The head of our evaporator tilts about a horizontal barrel that also houses its drive. 300 a year, wiped with ethanol.

Distances run back from the front end; angles go round the barrel from the flask side, upwards.

- Gear housing: spigot 99.7 mm, 16 long, M4 threads at 9 mm, three evenly spaced, one opposite the flask.
- Column: cradles of 58.9 mm radius at 0 to 4 and 152 to 156, edged with 0.8 mm nylon strips on which the barrel slides, at 58.1 mm. An 8 mm stud at 48 pulls a shoe against the inside with 500 N or more. It stays level while the barrel tilts 12 degrees each way about 16 degrees. An M6 stop screw goes in at 154, 16 degrees.
- Motor: axis at 93.6, pointing away from the flask. Its bracket, 58 mm wide and 51 along the barrel, enters from outside; its feet, 40 mm wide and 84 over their ends along the barrel, rest 54 mm from the barrel's axis, on M4 screws 28 x 70 mm apart.
- Motor cover: two tongues, 15.7 mm wide, 103 over their outsides, reaching in to 53.3 from the axis.
- Rear cap: bead 100.6 mm across, 153 to 155.
- Motor cable: 10 mm bush at 113, 16 degrees.

The outside is a bearing surface that slides in the cradles, and the bore locates the housing, so the barrel is turned from 6061-T6: 116 mm outside, 100 inside, 160 long. The openings are milled afterwards and the outside is painted.

The 8 mm wall takes the full 6 mm of the M6 stop screw and lets the housing screws sink flush, so they pass the cradle. For the motor bracket a flat is milled 54 mm from the axis. At its four screws 6 mm of metal is left for the M4 threads. The 60 x 56 mm window between them lets the bracket in with the motor.

A 16 mm wide groove on the same side takes the tongues of the motor cover, so a hand on the cover can turn the head.

The lock stud passes through a slot 36 mm long round the barrel. Tilting needs 2 x (58 x sin 12° + 4) = 32 mm, so the stop screw ends the movement and not the stud.

A groove 0.6 mm deep near the rear end holds the bead of the cap.

The model, in build123d:

```python
"""Barrel. Its axis is y, with the front end at y = 92; the flask side is +z, and upwards from it is -x."""

from math import hypot, radians, sin, tan
from build123d import *

GLASS_Y = -92  # the glass axes lie this far in front of the barrel
COLUMN_D = 156
COLUMN_WALL = 4
CABLE_HOLE = 10
TILT = 23
TILT_RANGE = (-19, 5)
TILT_MID = TILT + sum(TILT_RANGE) / 2
BARREL_R, BARREL_BORE, BARREL_Y, BARREL_L = 58, 50, -GLASS_Y, 160
BARREL_SCREW_Y = BARREL_Y + 9
LOCK_Y = 48
LOCK_SLOT = (36, 8.6)
BARREL_CABLE_Y = 205
BELT_SPAN = 185.6
BRACKET_SEAT = -54
BRACKET_SCREWS = (28, 70)
MOTOR_WINDOW, MOTOR_FLAT = (60, 56), 86
KEYWAY, KEYWAY_Z = (16, 109), -53  # takes the tongues of the motor cover, by which a hand tilts the head
CAP_GROOVE = (50.6, 5, 8)  # radius, from and to


def arcs(points):
    """The profile with each rounded corner worked out as an arc."""
    out = []
    for i, p in enumerate(points):
        if len(p) != 3:
            out.append(p)
            continue
        corner = Vector(p[:2])
        a, b = [(Vector(q[:2]) - corner).normalized() for q in (points[i - 1], points[(i + 1) % len(points)])]
        half = radians(a.get_angle(b)) / 2
        start, end = corner + a * p[2] / tan(half), corner + b * p[2] / tan(half)
        mid = corner + (a + b).normalized() * p[2] * (1 / sin(half) - 1)
        out += [(start.X, start.Y), (end.X, end.Y, mid.X, mid.Y)]
    return out


def path(points, close=False):
    points = arcs(points)
    pairs = zip(points, points[1:] + [points[0][:2]] * close)
    return Wire([Edge.make_three_point_arc(a[:2], b[2:], b[:2]) if len(b) == 4 else Edge.make_line(a[:2], b) for a, b in pairs if hypot(a[0] - b[0], a[1] - b[1]) > 1e-6])


def outline(points):
    face = Face(path(points, close=True))
    return face if face.normal_at().Z > 0 else -face


def turned(section):
    with BuildPart() as body:
        with BuildSketch(Plane.XZ):
            add(section if isinstance(section, Face) else outline(section))
        revolve(axis=Axis.Z)
    return body.part


def solid(points):
    """A profile turned about z and filled to the axis."""
    return turned([(0, points[0][1]), *points, (0, points[-1][1])])


def bored(points, d):
    return turned([(d / 2, points[0][1]), *points, (d / 2, points[-1][1])])


def ring(bore, d, z0, z1):
    return bored([(d / 2, z0), (d / 2, z1)], bore)


def block(xs, ys, zs):
    return Solid.make_box(xs[1] - xs[0], ys[1] - ys[0], zs[1] - zs[0], Plane((xs[0], ys[0], zs[0])))


def slab(length, width, z0, z1):
    return block((-length / 2, length / 2), (-width / 2, width / 2), (z0, z1))


def drilled(places, d, depth, tap=0, tap_depth=0, sink=0):
    """Drills the piece in hand along -z of each place; a thread is drawn at its major diameter."""
    mouth = [(tap / 2, 0), (tap / 2, -tap_depth), (d / 2, -tap_depth)] if tap else [(sink / 2, 0), (d / 2, (d - sink) / 2)] if sink else [(d / 2, 0)]
    drill = solid([*mouth, (d / 2, -depth), (0, -depth - 0.3 * d)])
    add([place * drill for place in places], mode=Mode.SUBTRACT)


BARREL_SCREWS = [Pos(0, BARREL_SCREW_Y) * Rot(0, a, 0) * Pos(0, 0, BARREL_R) for a in (60, 180, 300)]
BARREL_CABLE, STOP_SCREW = [Pos(0, y) * Rot(0, -TILT_MID, 0) * Pos(0, 0, BARREL_R) for y in (BARREL_CABLE_Y, BARREL_Y + COLUMN_D - COLUMN_WALL / 2)]


def along_barrel(points):
    return Rot(-90, 0, 0) * solid(points)


end = BARREL_Y + BARREL_L
with BuildPart() as barrel:
    add(Rot(-90, 0, 0) * ring(2 * BARREL_BORE, 2 * BARREL_R, BARREL_Y, end))
    add(along_barrel([(CAP_GROOVE[0], end - CAP_GROOVE[2]), (CAP_GROOVE[0], end - CAP_GROOVE[1])]), mode=Mode.SUBTRACT)
    add(Pos(0, BELT_SPAN) * slab(60, MOTOR_FLAT, -60, BRACKET_SEAT), mode=Mode.SUBTRACT)
    with BuildSketch():
        with Locations((0, BELT_SPAN)):
            RectangleRounded(*MOTOR_WINDOW, 4.5)
            with GridLocations(*BRACKET_SCREWS, 2, 2):
                Circle(2)
    extrude(amount=-60, mode=Mode.SUBTRACT)
    with BuildSketch(Plane.XY.offset(KEYWAY_Z)):
        with Locations((0, BELT_SPAN)):
            RectangleRounded(*KEYWAY, 3.5)
    extrude(amount=-6, mode=Mode.SUBTRACT)
    with BuildSketch(Plane.XY.rotated((0, -TILT_MID, 0))):
        with Locations((0, BARREL_Y + LOCK_Y)):
            SlotOverall(*LOCK_SLOT)
    extrude(amount=60, mode=Mode.SUBTRACT)
    drilled([BARREL_CABLE], CABLE_HOLE, 10)
    drilled([STOP_SCREW], 6, 10)
    drilled(BARREL_SCREWS, 4.5, 10, sink=9)

result = barrel.part
```
